A soft foam ring closes the 1.5 mm gap between two barrels of a robot joint, but would wear if it rubbed on the turning one. Something must lie between the foam and that barrel's milled aluminium face, which starts at Ø192 mm and runs outward; the space is bounded by a flange of Ø186 inside and a rubber sleeve on a Ø198 seat outside. The foam is 1.5 mm thick when free and should be squeezed by about a third. The face turns at up to 20 rpm, dry and in dust, two shifts a day; 400 a year.

At Ø195 and 20 rpm the face slides at 0.2 m/s, dry and under light foam pressure. Acetal runs on aluminium without grease, and a flat ring can be cut straight from sheet.

Thickness follows from the gap. With 0.5 mm of acetal, about 1 mm is left for the 1.5 mm foam, which squeezes it by a third. A thicker ring would crush the foam and raise the drag.

The bore is 186.6 mm and the outside 197.4, so the ring has 0.3 mm all round to the flange and to the sleeve's seat. It overlaps the turning face from Ø192 outward, a track 2.7 mm wide. There are no holes or tabs: the foam's grip keeps it from turning.

The model, in FreeCAD:

```python
"""Wear ring 40."""

import FreeCAD as App
import Part
from FreeCAD import Vector

WEAR_RING = 0.5

flange_d = 186
band_d = 198

outside = Part.makeCylinder((band_d - 0.6) / 2, WEAR_RING)
bore = Part.makeCylinder((flange_d + 0.6) / 2, WEAR_RING + 2, Vector(0, 0, -1))
ring = outside.cut(bore)

result = ring
Part.show(result)
```
